Inside a robot's arm, a welding hose passes over a motor and towards a turning hose guide. Something has to lead it there and keep it off the motor.

Positions are along the hose's axis, in mm from the elbow, forward positive.
- The hose is 18 mm thick. Its 38 mm ends must pass when it is threaded from behind.
- The arm's rear wall slopes across the axis between about −120 and −64, with a 44.2 mm bore through it.
- The turning guide, 40 mm inside, starts at +16.
- A toothed belt, 9 mm wide and 4 mm thick, loops round that guide. It must come out between guide and sleeve without either being removed.
- The motor's top is 38 mm below the axis.
- There is no load but the hose's rubbing. The arm is dry inside.
- 400 a year.

A plain tube does the whole job, so I saw it from ABS stock and add no features. It is 44 mm outside, which leaves 0.2 mm for glue in the wall's bore, and 40 mm inside, the same as the guide ahead. A hose end of 38 mm passes with 1 mm all round. The 2 mm wall is what remains between the two, and it is enough for a hose that only rubs.

The tube runs from −116 to +10, 126 mm long. Its front end stops 6 mm short of the guide: the 4 mm thick belt slips out through that gap when turned flat, and the hose end is too big to drop into it. Towards the motor 16 mm of air remains.

The front half is held only by the glued rear, which is acceptable because nothing pushes on it.

CAD program (CadQuery, mm):

```python
"""Hose sleeve."""

import cadquery as cq

PASSAGE = 40  # through arm and wrist, for the torch hose with its 38 mm ends
HOSE_WAY = 44
HOSE_SLEEVE_X, HOSE_SLEEVE_WALL = (-116, 10), (HOSE_WAY - PASSAGE) / 2  # the A4 belt slips out between sleeve and hose guide

low, high = HOSE_SLEEVE_X

result = (
    cq.Workplane("XY")
    .workplane(offset=low)
    .circle(HOSE_WAY / 2)
    .circle(HOSE_WAY / 2 - HOSE_SLEEVE_WALL)
    .extrude(high - low)
)
```
